The front wheel of a rubber track turns on a stub axle, and this piece carries the axle on the outside of a steel side wall. It slides 10 mm forward and 40 back to tension the track, then is clamped by four M8 screws, 46 apart along and 80 high, centred on the axle. They pass two level slots in the wall, which run from 37 ahead of the axle's normal place to 67 behind it and should stay covered while the track is tight. The axle has a 19.85 spigot, 7 long, and a 28 body. Landing puts 2,200 N upward on the wheel, 88 from the wall. The track's edge runs 12 from the wall, in mud and water. Needed: 300 a year.

I weld the axle into an 8 mm S355 plate, laser cut, which leaves 4 mm to the track's edge. The 20 mm hole locates the spigot for welding, and zinc plating follows.

Covering the slots sets the outline. The plate reaches 50 mm ahead of the axle, 80 behind and 52 up and down. At the normal place it laps both slot ends by 13 mm, and at full forward travel the rear ends by 3. Drawn back, it bares the front ends, but then the track is slack.

Between the two rear tails the plate would cover nothing, so a 42 × 56 cut-out saves about 0.15 kg.

At the plate's face the landing load bends with 2,200 × 80 = 176 N m. Half goes up and half down through the 68 mm beside the hole: 88,000 / 725 = about 120 MPa.

The model, in CadQuery:

```python
"""Slide plate. x points to the nose."""

import cadquery as cq

PLATE_T = 8  # axle plates and lugs
CLEAR = {3: 3.4, 4: 4.5, 5: 5.5, 6: 6.6, 8: 9}  # clearance holes, ISO 273
B6204 = (20, 47, 14, 28.6)
IDLER_AXLE = dict(bearing=B6204, body=28, spigot=20, into=PLATE_T - 1, thread=16, pitch=2, end=157)
PLATE_R = 8
SLIDE_PLATE = (50, 80, 104)  # ahead of the axle, behind it, high; it covers the wall's slots while the track is tight
SLIDE_FORK = (42, 56)  # between its two tails
SLIDE_SCREWS = (46, 80)


ahead, behind, high = SLIDE_PLATE
tail = cq.Workplane("XY", origin=(-behind, 0, 0))
fork = tail.box(*SLIDE_FORK, PLATE_T, centered=(False, True, False))

result = (
    tail.box(ahead + behind, high, PLATE_T, centered=(False, True, False))
    .cut(fork)
    .edges("|Z")
    .fillet(PLATE_R)
    .faces(">Z")
    .workplane(origin=(0, 0, 0))
    .hole(IDLER_AXLE["spigot"])
    .rarray(*SLIDE_SCREWS, 2, 2)
    .hole(CLEAR[8])
)
```
